- Carries the outer wheel bearing and the dust seal at each end of a rover's drive core, and closes the hole through which the wheel's clutch is fitted.
- Datum: the core's end face, on the wheel axis.
- Core: 15 mm bore, two M2 threads 10.7 mm either side of the axis. A 4.4 mm hole, 10.5 mm off the axis and at right angles to them, must be covered.
- Shaft: 7.96 mm, in a wrapped bush 10 mm outside and 8 long.
- Seal: 8 x 12 x 3, lip outward. O-ring against the core's bore: 13.5 x 1.
- A 14 mm thrust washer runs on the inner end, 8 mm inside the datum; a 17 mm one on the outer end, 3.5 mm outside.
- Worst load: 3,800 N across the bush in a fall, 300 N along the axis.
- Abrasive dust outside. Four a year.

A round part with a bush seat and a spigot that must share one axis is lathe work, so both are cut in one holding from 6061 bar. The seal's seat follows in a second, and the screw holes in a jig.

The spigot is 14.98 mm in the 15 mm bore and 8 long. Less its groove and chamfers, it sees about 44 MPa at 3,800 N, easy for aluminium. The bush presses in from the inside and the seal from the outside; a thin lip of 8.5 mm bore between them stops the bush.

The O-ring groove lies 5 mm from the inner end and leaves 1.75 mm of wall over the bush.

The flange is 26 mm across and 1.5 thick. That covers the off-axis hole, whose far edge is at 12.7 mm. The boss beyond it is 17 mm, the size of the outer washer, and just clears the two screw heads. Black anodising finishes it.

CAD program (build123d, mm):

```python
"""Bearing nose. Carries the outer bush and the seal, and closes the bore through which the clutch goes in, and comes out to be set again. z = 0 is its inner end."""

from build123d import *

SIDES = (-1, 1)
DISC_X = 107
ADAPTER_T = 5
FLANGE_T = 3
COUPLER_L = 21
ADAPTER_X = DISC_X - ADAPTER_T
COUPLER_X = ADAPTER_X - FLANGE_T - COUPLER_L
M2_CLEAR = 2.2
CORE_END = 74
EDGE_BREAK = 0.4
LEAD_IN = 0.3
THRUST_T = 0.5
BUSH_D = 10
BUSH_L = 8
NOSE_X, NOSE_D, NOSE_PLAY, NOSE_BORE, NOSE_FLANGE_D, NOSE_FLANGE_T, NOSE_BOSS_D, NOSE_SCREW_Z = 66, 15, 0.02, 8.5, 26, 1.5, 17, 10.7
NOSE_RING_X = 71
NOSE_RING_D = 13.5
NOSE_RING_W = 1.4
SEAL_D = 12
SEAL_SEAT = 3.1
NOSE_END = COUPLER_X - THRUST_T
NOSE_HOLES = [(0, t * NOSE_SCREW_Z) for t in SIDES]
UP = (Align.CENTER, Align.CENTER, Align.MIN)
DOWN = (Align.CENTER, Align.CENTER, Align.MAX)
CUT = Mode.SUBTRACT


def patch(xs, ys, mode=Mode.ADD):
    with Locations((sum(xs) / 2, sum(ys) / 2)):
        Rectangle(abs(xs[1] - xs[0]), abs(ys[1] - ys[0]), mode=mode)


def bore(d, depth):
    Cylinder(d / 2, depth, align=DOWN, mode=CUT)


def lead_in(d):
    Cone(d / 2, d / 2 + LEAD_IN, LEAD_IN, align=DOWN, mode=CUT)


def circles(part, d, z):
    """The round edges of that diameter at that height."""
    return [e for e in part.edges().filter_by(GeomType.CIRCLE) if abs(2 * e.radius - d) < 1e-3 and abs(e.arc_center.Z - z) < 1e-3]


NOSE_L, NOSE_SPIGOT = NOSE_END - NOSE_X, CORE_END - NOSE_X

with BuildPart() as nose:
    Cylinder((NOSE_D - NOSE_PLAY) / 2, NOSE_SPIGOT, align=UP)
    with Locations((0, 0, NOSE_SPIGOT)):
        Cylinder(NOSE_FLANGE_D / 2, NOSE_FLANGE_T, align=UP)
        Cylinder(NOSE_BOSS_D / 2, NOSE_L - NOSE_SPIGOT, align=UP)
    chamfer(circles(nose, NOSE_D - NOSE_PLAY, 0) + circles(nose, NOSE_FLANGE_D, NOSE_SPIGOT + NOSE_FLANGE_T) + circles(nose, NOSE_BOSS_D, NOSE_L), EDGE_BREAK)
    Hole(NOSE_BORE / 2)
    for face, d, depth in ((Rot(180, 0, 0), BUSH_D, BUSH_L), (Pos(0, 0, NOSE_L), SEAL_D, SEAL_SEAT)):
        with Locations(face):
            bore(d, depth)
            lead_in(d)
    with BuildSketch(Plane.XZ):
        patch((NOSE_RING_D / 2, NOSE_D / 2), [NOSE_RING_X - NOSE_X + s * NOSE_RING_W / 2 for s in SIDES])
    revolve(axis=Axis.Z, mode=CUT)
    with Locations(*NOSE_HOLES):
        Hole(M2_CLEAR / 2)

result = nose.part
```
